- Sucks one well of a 96-well plate dry, with its tip standing on the well's floor.
- Datum: underside of the needle plate, which is 2 mm of 316 steel with 1.65 mm holes.
- Above the plate: a silicone seal up to 3.2 mm, then a 1.8 mm bore that opens into the suction channel at about 13 mm.
- Below: a stiffening sleeve of 1.8 mm bore, 8 mm long. The tip must be 28.5 mm down.
- Well: 6.6 mm wide, 10.9 mm deep. The needle stands 1.5 mm off its centre; a 1.1 mm filling needle stands 1.6 mm off on the other side.
- Load: 0.17 N on each tip, or the head's whole 2 N on one if a plate is badly seated. The head can rock by 0.7°.
- Touches samples, buffer and 70% ethanol; blockages are cleared with a wire.
- Twelve in each washer, 12,000 a year.

To leave almost nothing behind, the tip must touch the floor and still let liquid in. A square-cut end could seal itself on a flat floor and lift the plate. This one is cut at 5°, which holds one side 0.14 mm open. The head's 0.7° of rock can't close that.

**Tube:** drawn 316, 1.6 mm outside with a 0.2 mm wall. It resists buffer and welds to a plate of the same steel. It leaves 3.3 - 1.5 - 0.8 = 1.0 mm to the well's wall and 1.75 mm to the filling needle. The bore is 1.2 mm, and straight, so a wire passes through.

**Length, 34.5 mm:** 28.5 mm below the plate's underside and 6 mm above it. The upper end passes the seal and stands 2.8 mm inside the bore beyond.

**Strength:** the head's full 2 N on one needle gives 2 / 0.88 mm² = 2.3 MPa. It bears on the bevel's low edge, 0.8 mm off the axis, and that adds 2 × 0.8 / 0.275 mm³ = 5.8 MPa of bending. The sum, 8.1 MPa, is far below the 205 MPa at which annealed 316 yields. Held at the plate and free at the tip, the needle buckles only at π² × 193,000 × 0.22 / (4 × 28.5²) = 129 N, even without the sleeve's help.

Sawing stock tube to length gives the whole form; only the bevel is added.

CAD program (build123d, mm):

```python
"""Aspirate needle.

The tip is at z = 0 and z points up; the needle plate's underside is at z = 28.5.
HEAD_Z and TIP_Z are the heights of that underside and of the tip over the bench.
"""

from math import radians, tan
from build123d import *

HEAD_Z = 125.5
TIP_Z = 97
ASPIRATE_D = 1.6
NEEDLE_WALL = 0.2
NEEDLE_SEAT = 6
TIP_BEVEL = 5


def rise(run, angle):
    return run * tan(radians(angle))


UP = (Align.CENTER, Align.CENTER, Align.MIN)
ASPIRATE_L = HEAD_Z + NEEDLE_SEAT - TIP_Z
d = ASPIRATE_D
length = ASPIRATE_L
bevel = TIP_BEVEL

with BuildPart() as needle:
    Cylinder(d / 2, length, align=UP)
    Hole(d / 2 - NEEDLE_WALL)
    if bevel:  # so that the tip can't seal on a well's floor and lift the plate
        split(bisect_by=Plane(Location((0, 0, rise(d / 2, bevel) + 0.01), (0, -bevel, 0))))

result = needle.part
```
